A monitor stand has a level ring of 50 mm steel tube, bent to a radius of 620 mm on its axis. We need a shelf on top of it at each side for a keyboard or headset, up to 5 kg near the shelf's middle. With the ring's centre as zero and angles from the x axis, the right-hand shelf may use the quarter from x 250 and y 0 outward, up to 660 mm radius. An upright 50 mm post stands on the ring's axis at 34 degrees and continues upward. The shelf goes on after the stand is welded, pushed outward from inside the ring. Pilot holes for 4.8 mm tapping screws are at 8, 24 and 52 degrees. The left side is the mirror image. Volume: 400 shelves a year, used indoors.

I rout the shelf from 12 mm MDF and paint it: a flat panel with a curved edge needs no tooling beyond the router program. Its outer edge has a 640 mm radius, 20 mm beyond the tube's axis, so the screws have board on both sides.

A notch 66 mm wide, open at the rim, lets the shelf slide outward round the post with 8 mm to spare on each side. The free corners are rounded to 15 mm.

The three screws don't lie on one line, and that is what holds the load. The panel's middle is about 90 mm inside the line through the outer two screws, and the third is 42 mm outside it. So 50 N on the shelf pulls that screw with about 110 N, or 2.7 MPa under its head.

The 5.5 mm holes are plain, without countersinks. One part therefore serves both sides, turned over.

CAD program (CadQuery, mm):

```python
"""Side shelf, as it lies on the right. The ring's centre is at x = 0, y = 1120, and the shelf's underside at z = 0."""

import math
import cadquery as cq

ARC_R = 620
ARC_Y = 1120
POST_ANGLE = 34
SHELF_SLOT = 66
SIDE_SHELF_X, SIDE_SHELF_Y, SIDE_SHELF_T, SIDE_SCREW_ANGLES = 278, 1130, 12, (8, 24, 52)


def on_arc(angle):
    return ARC_R * math.cos(math.radians(angle)), ARC_Y + ARC_R * math.sin(math.radians(angle))


SIDE_SCREWS = [on_arc(a) for a in SIDE_SCREW_ANGLES]

corner = cq.Workplane("XY", origin=(SIDE_SHELF_X, SIDE_SHELF_Y, 0)).box(ARC_R, ARC_R, SIDE_SHELF_T, centered=False)
x, y = on_arc(POST_ANGLE)

shelf = (
    cq.Workplane("XY")
    .moveTo(0, ARC_Y)
    .circle(ARC_R + 20)
    .extrude(SIDE_SHELF_T)
    .intersect(corner)
    .edges("|Z")
    .fillet(15)
    .pushPoints([(x + (x - 0) / 20, y + (y - ARC_Y) / 20)])
    .slot2D(2 * ARC_R / 20 + SHELF_SLOT, SHELF_SLOT, POST_ANGLE)
    .cutBlind(SIDE_SHELF_T)
    .pushPoints(SIDE_SCREWS)
    .circle(2.75)
    .cutBlind(SIDE_SHELF_T)
)

result = shelf
```
